Solar panels on our rover are glued to sloping arms, and I don't want the lower edge to depend on that glue alone. Design a small retainer for that edge, one per arm, twenty a year.

The panel is 3 mm thick and lies on the arm's flat face, which is 25 mm wide and runs 5 mm past the panel's edge. The arm is 2 mm aluminium there, and its underside comes to rest on the frame, so nothing may stand out below. The retainer must stay within those 5 mm beyond the edge. It may reach over the panel's front, but not far, as cells lie there.

People raise the panel by this edge against stiff hinges, which takes about 13 N over two retainers. In the lowered position the panel slopes at 45° and weighs 0.49 kg. Sun and rain all year.

An L over the edge does it: one leg stands on the arm, the other laps the panel. I mill it from 15 × 5 mm aluminium flat bar, and drill and tap two holes.

The short leg is the panel's 3 mm plus the 2 mm of the upper leg, so it reaches the arm just as the upper leg lies on the panel. It takes 4 of the 5 mm beyond the edge. The long leg laps the panel by 10 mm, which is enough to bond.

At 28 mm long it covers the arm's full width with 1.5 mm over on each side. It is glued to both parts, but glue alone would miss the need. A hand's 6 to 7 N is negligible on 28 × 10 mm of lap, but it also peels the short leg off the arm. Sawn from 2 mm angle, that leg would have only 2 × 25 mm of glue, 6 mm from the middle of the lap. That makes about 2.5 N/mm² at the edge of the glue, out in sun and rain.

So two stainless M2 × 5 countersunk screws come up through the arm into threads in the short leg, 2 mm beyond the panel's edge and 6 mm to each side of the middle. The leg is 4 mm thick, to leave 1 mm of metal on each side of the thread. Should the glue let go, a hand's 7 N acts 9 mm from the leg's outer edge and the screws hold 2 mm from it: 7 × 9 / 2 = 32 N, or 16 N each, which is little for M2 in 3 mm of thread. No screw has to pierce the panel.

I ask the arm's designer for two 2.4 mm holes to match, 3 mm from the arm's end, countersunk from below to 4.4 mm so that the heads lie flush. The clips are screwed on, with thread locker, while the panel's glue is wet, so that they set its edge.

The outer top edge has a 2 mm bevel. The flipper's track swings past the lowered panel, and the bevel leaves 4 mm between them, where a square edge would leave under 3 mm.

The model, in OpenSCAD:

```openscad
// Panel clip. It stands on the end of an arm and laps the panel's lower edge.
//
// It is drawn upside down: z = 0 is its top, and the short leg's end at z = 5 stands on the arm.
// y = 0 is its outer face, 4 mm beyond the panel's edge, and +y runs up the panel.

$fn = 96;

panel_t = 3;

wide = 28;
lap = 10;
t = 2;       // the upper leg's thickness
leg = 4;     // the short leg's thickness
bevel = 2;
thread = 2;
screws = 6;

high = panel_t + t;
reach = leg + lap;
eps = 0.01;

difference() {
    rotate([90, 0, 90])
        linear_extrude(height = wide, center = true)
            polygon([[bevel, 0], [reach, 0], [reach, t], [leg, t], [leg, high], [0, high], [0, bevel]]);

    // Tapped M2 right through, and drawn at the thread's major diameter; the screws come from the arm's underside
    for (s = [1, -1])
        translate([s * screws, leg / 2, -eps])
            cylinder(h = high + 2 * eps, d = thread);
}
```
